In a hand-pumped ram this part takes the oil's pressure, 620 bar at most, and pushes a 30 mm rod that has an M16 thread 26 mm deep in its end. It runs in a 45 mm bore. From the floor the bore is plain up to 511 mm, then widens; a nut closes it at 555 mm, with a 30 mm hole for the rod. The stroke must end on that nut after 455 mm, with up to 98.6 kN, and the seal may not leave the plain bore. Oil enters and leaves through the floor, by ports that begin 10 mm from the centre. At the bottom it may rest on the floor with 93 kN. One per ram, 2,000 rams a year.

Floor to nut is 555 mm and the stroke 455, so the piston is 100 mm long. Only the lowest 45 mm are a full land, 44.7 mm across; at the top of the stroke it ends 11 mm below the widening. Above it a 42 mm sleeve reaches the nut and presses it with 98.6 kN / 590 mm² = 167 MPa.

The land leaves 0.15 mm all round, too much for a bare O-ring at 62 MPa, so the groove also takes a back-up ring on the upper side.

Underneath, a nose 19 mm across and 2 mm high rests on the floor inside the ports, so oil can always spread under the piston. It bears 93 kN / 284 mm² = 328 MPa there.

An M16 stud screws into the rod, tightened by two flats 36 mm apart. The piece is turned from free-cutting steel, with land and groove in one chucking so that they run true.

The model, in FreeCAD:

```python
"""Piston."""

import FreeCAD as App
import Part
from FreeCAD import Vector

STROKE = 455
BORE = 45
FLOOR = 60
TANK_TOP = 615
PISTON_LENGTH, PISTON_LAND, PISTON_SLEEVE, PISTON_NOSE = TANK_TOP - FLOOR - STROKE, 45, 42, (19, 2)
PISTON_D = BORE - 0.3
PISTON_GROOVE = (40.2, 5.5)
PISTON_GROOVE_Z = 10
PISTON_FLATS = (36, 16)  # for a spanner: across, length
STUD = (16, 2, 22)


def turned(outline):
    """A body of revolution from (diameter, z) points."""
    points = [Vector(d / 2, 0, z) for d, z in outline]
    face = Part.Face(Part.makePolygon(points + points[:1]))
    return face.revolve(Vector(0, 0, 0), Vector(0, 0, 1), 360)


def groove(d, size, z):
    return [(d, z), (size[0], z), (size[0], z + size[1]), (d, z + size[1])]


def threaded_stud(d, pitch, length):
    """A stud's outline from its tip at z = 0, with the relief before the shoulder."""
    root = d - 1.5 * pitch
    return [(0, 0), (root, 0), (d, 0.75 * pitch), (d, length - 2 * pitch), (root, length - 2 * pitch), (root, length)]


fit, (nose, height), (flats, length) = PISTON_D, PISTON_NOSE, PISTON_FLATS
stud = [(d, PISTON_LENGTH + STUD[2] - z) for d, z in reversed(threaded_stud(*STUD))]
piston = turned([(0, 0), (nose, 0), (nose, height), (fit - 2, height), (fit, height + 2), *groove(fit, PISTON_GROOVE, PISTON_GROOVE_Z),
                 (fit, PISTON_LAND), (PISTON_SLEEVE, PISTON_LAND + 1), (PISTON_SLEEVE, PISTON_LENGTH), *stud])
for x in (-BORE / 2, flats / 2):
    piston = piston.cut(
        Part.makeBox((BORE - flats) / 2, BORE, length, Vector(x, -BORE / 2, PISTON_LENGTH - length))
    )

result = piston
Part.show(result)
```
